- Holds the upright air cylinder that lifts a loading window's shutter.
- Datum: the cylinder's axis at its upper shoulder; x to the right, y to the rear.
- Cylinder: 27 across below the shoulder. Above it, an M22 x 1.5 nose is 20 long and takes a nut 30 across flats and 8 high. With the shutter down, the rod's lug hangs 24 above the shoulder.
- Mounting face: the flat back of a plastic shutter guide, at y -25. In front of it, a post has M5 threads at x 60, 20 and 50 below the shoulder. The guide is UHMW-PE, 10 thick there, and the screws pass through its slots, 5.5 wide.
- The guide is set to the shutter at assembly, up to 2 left or right, and the cylinder must follow.
- Beside one of the three windows, a wall stands at x 90.
- The cylinder pushes with 188 N.
- 60 a year.

The cylinder stands 25 behind its mounting face and 60 beside the threads, so the bracket is an angle: a level plate for the nose and a leg down to the screws. It is laser-cut from 5 mm 304 and folded once.

- **Level plate with a 22.3 hole.** The nose passes through and the nut clamps it. The hole's edge is only 3.85 from the start of the bend, and folding would pull it oval. So it is laser-cut as a 10 pilot, whose edge is 10 from the bend, and bored to 22.3 after folding. The model shows the finished hole. Plate and nut stand 13 high, 11 below the shutter's lug.
- **Leg 67 high, pointing down.** It runs beside the cylinder with 6.5 between them and keeps the space above free for the lug.
- **94 wide, from x -22 to 72.** This carries the nut and leaves 12 beyond the screws.
- **Two level slots, 5.5 wide, with 2 of room either way.** The cylinder can be lined up with the shutter, so that its rod is not pushed sideways.
- **Screws 30 apart.** The offset thrust pulls each along its slot with 188 x 60 / 30 = 376 N. Only friction holds that, and at a coefficient of 0.15 it takes 2500 N of clamping force a screw. Clamped through the guide's UHMW-PE, which creeps, the screws would go slack and the cylinder could tilt. So each screw passes through a steel sleeve, 10 across, 5.5 inside and 10.2 long, which stands on the post and 0.2 proud of the guide: the bracket is clamped on steel alone. The guide's designer is asked to widen these two slots to 10.5 and run them out to the guide's edge, so that the guide can still shift 2 either way round the sleeves. Until that is done the sleeves don't go in, and the bracket must not be fitted. Greased and tightened to 3.5 N m, a screw clamps with about 3500 / (0.2 x 5) = 3500 N.

The model, in OpenSCAD:

```openscad
// Cylinder bracket.

$fn = 96;

PORT_PITCH = 690;
BRACKET_SCREWS_Z = [1185, 1215];
GUIDE_SCREW_IN = 10;
GUIDE_BACK = 50;
GUIDE_SHIFT = 2;
SHUTTER_CYLINDER = [275, 75, 1235];
NOSE_T = 5;
CLEAR_5 = 5.5;  // clearance hole for M5
eps = 0.01;

x = SHUTTER_CYLINDER[0];
y = SHUTTER_CYLINDER[1];
z = SHUTTER_CYLINDER[2];

function arc(centre, r, from, to, steps = $fn / 4) =
    [for (i = [0:steps]) let (a = from + (to - from) * i / steps)
        centre + r * [cos(a), sin(a)]];

// Sheet in the YZ plane, bent down at the outside corner; the inside radius is one thickness.
module folded(front, corner, bottom, t, limits) {
    r = t;
    centre = corner + (r + t) * [1, -1];
    translate([limits[0], 0, 0])
        rotate([90, 0, 90])
            linear_extrude(limits[1] - limits[0])
                polygon(concat(
                    [[front, corner[1]]],
                    arc(centre, r + t, 90, 180),
                    [[corner[0], bottom], [corner[0] + t, bottom]],
                    arc(centre, r, 180, 90),
                    [[front, corner[1] - t]]
                ));
}

// For M5 screws along y, with room to shift along x. They clamp the leg on steel sleeves that pass through the guide.
module setting_slot(depth) {
    rotate([-90, 0, 0])
        translate([0, 0, -eps])
            hull()
                for (shift = [-GUIDE_SHIFT, GUIDE_SHIFT])
                    translate([shift, 0, 0])
                        cylinder(d = CLEAR_5, h = depth + 2 * eps);
}

difference() {
    folded(22, [GUIDE_BACK - y, NOSE_T], -62, NOSE_T, [-22, 72]);

    translate([0, 0, -eps])
        cylinder(d = 22.3, h = NOSE_T + 2 * eps);  // cut as a 10 pilot, bored after folding

    for (h = BRACKET_SCREWS_Z)
        translate([PORT_PITCH / 2 - GUIDE_SCREW_IN - x, GUIDE_BACK - y, h - z])
            setting_slot(NOSE_T);
}
```
